In a record player a swinging carrier takes the tonearm home by pushing a 4 mm pin, and this part is the spring between the two. Take the carrier's pivot as datum, with x toward the pin at (97, 0); the push is toward -y. Under the carrier stand two 3 mm pegs, 2.5 mm high, at (21.5, 4.6) and (88, 0.5); its flat underside has a pilot hole for a 2.9 mm screw at (13.8, -1.7). The pin should feel 0.6 to 1 N from first contact, so that the arm reaches its stop firmly. If someone holds the arm, the pin lags by up to 19 mm; the force must then stay below 4 N and the spring must recover. 100,000 a year, indoors.

A firm push from the first touch, yet little more after 19 mm, calls for a long, soft spring fitted with preload. A single music wire does it without further pieces.

The wire is 1.1 mm thick and its straight arm 84 mm long, so it reaches 8 mm past the pin. From the first peg to the pin it bends over 76 mm: 3 x 206,000 x 0.072 / 76^3 = 0.10 N/mm. Left free, the arm stands 6 degrees beyond its fitted line, which is 8 mm at the pin. The outer peg holds it back, which gives about 0.8 N.

With the pin held back 19 mm, the force is 27 x 0.10 = 2.7 N and the bending stress about 1,600 MPa. That is too high for a wire straight from the bender: music wire this thin has a strength of about 2,000 MPa, but springs back fully only up to some three quarters of it, 1,500 MPa. It would take a set the first time someone holds the arm, and push less from then on. So the knee must first be bent somewhat too far, and the arm then pressed once, before fitting, to 25 mm past its fitted line at the pin, so that it settles at its free angle. After that it recovers from 19 mm.

A knee of 15 degrees when fitted, and 21 degrees when free, leads to an open eye, 3.3 mm inside, for the screw. The bends have a radius of 2.2 mm, twice the wire.

CAD program (OpenSCAD, mm):

```openscad
/*
Return wire, drawn as fitted: its knee is 15 degrees here, but 21 degrees when free.

The origin is the knee's corner on the wire's centre line, at (21, 2.55) from the carrier's pivot and 0.55 below the carrier's underside.
*/

$fn = 96;

WIRE_D = 1.1;
WIRE_L = 84;
WIRE_TAIL = 8;
WIRE_END = 3;
WIRE_KNEE = 15;
WIRE_BEND = 2.2;

// distance from the knee's corner to the ends of its bend
knee = WIRE_BEND * tan(WIRE_KNEE / 2);

// overlap of the straights with the bends
eps = 0.01;

// straight wire along x, from x1 to x2
module straight(x1, x2) {
    translate([x1, 0, 0])
        rotate([0, 90, 0])
            cylinder(d = WIRE_D, h = x2 - x1);
}

// bend that starts at the origin towards -x and turns towards -y
module bend(angle) {
    translate([0, -WIRE_BEND, 0])
        rotate([0, 0, 90])
            rotate_extrude(angle = angle)
                translate([WIRE_BEND, 0])
                    circle(d = WIRE_D);
}

module wire() {
    straight(knee - eps, WIRE_L);

    translate([knee, 0, 0])
        bend(WIRE_KNEE);

    rotate([0, 0, WIRE_KNEE]) {
        straight(-WIRE_TAIL - eps, -knee + eps);

        translate([-WIRE_TAIL, 0, 0])
            bend(180);

        translate([0, -2 * WIRE_BEND, 0])
            straight(-WIRE_TAIL - eps, -WIRE_TAIL + WIRE_END);
    }
}

wire();
```
